- Holds a small microphone in a talking toy's head and keeps the toy's own speaker sound out of it.
- Microphone: 6 mm across, 2.7 mm high, two wires at the back, sound port in the front.
- Well in the plastic face: 8 mm across. Datum: its floor, on which the microphone's back rests. The floor is open in the middle for the wires.
- A tube, 7.6 mm outside and 5.9 mm inside, brings the sound in and ends 3.6 mm above the floor.
- All three neighbours vary by about a tenth of a millimetre.
- Pushed in by hand, without glue. 200,000 a year.

Three hard parts with some scatter need a soft one between them that is squeezed everywhere. It is pressed in silicone, which keeps its spring for years.

The bore is 5.7 mm on a 6 mm microphone, and the outside 8.3 mm in an 8 mm well. The 1.3 mm wall is thus squeezed to 1 mm. That grips and seals without glue, and a tenth of scatter doesn't loosen it.

In front a lip 1.2 mm thick covers the microphone's edge and leaves a 3.7 mm opening for the port. The sleeve is 3.9 mm long and the sound tube ends at 3.6 mm, so the tube presses 0.3 mm into the lip. The sound path is closed from the tube to the microphone.

The back is open, so the microphone goes in with its wires already soldered. The bore only narrows toward the front, so the mould's stepped core also draws straight out of the back, without a slide.

The part in CadQuery (millimetres):

```python
"""Microphone sleeve."""

import cadquery as cq

SOFT_GRIP = 0.3
MIC_D = 6
MIC_HEIGHT = 2.7
SLEEVE_D = 8
SLEEVE_LIP = 1.2

bore, rim = (MIC_D - SOFT_GRIP) / 2, (SLEEVE_D + SOFT_GRIP) / 2

sleeve = (
    cq.Workplane("XZ")
    .polyline(
        [
            (bore, 0),
            (rim, 0),
            (rim, MIC_HEIGHT + SLEEVE_LIP),
            (bore - 1, MIC_HEIGHT + SLEEVE_LIP),
            (bore - 1, MIC_HEIGHT),
            (bore, MIC_HEIGHT),
        ]
    )
    .close()
    .revolve(360, (0, 0), (0, 1))
)

result = sleeve
```
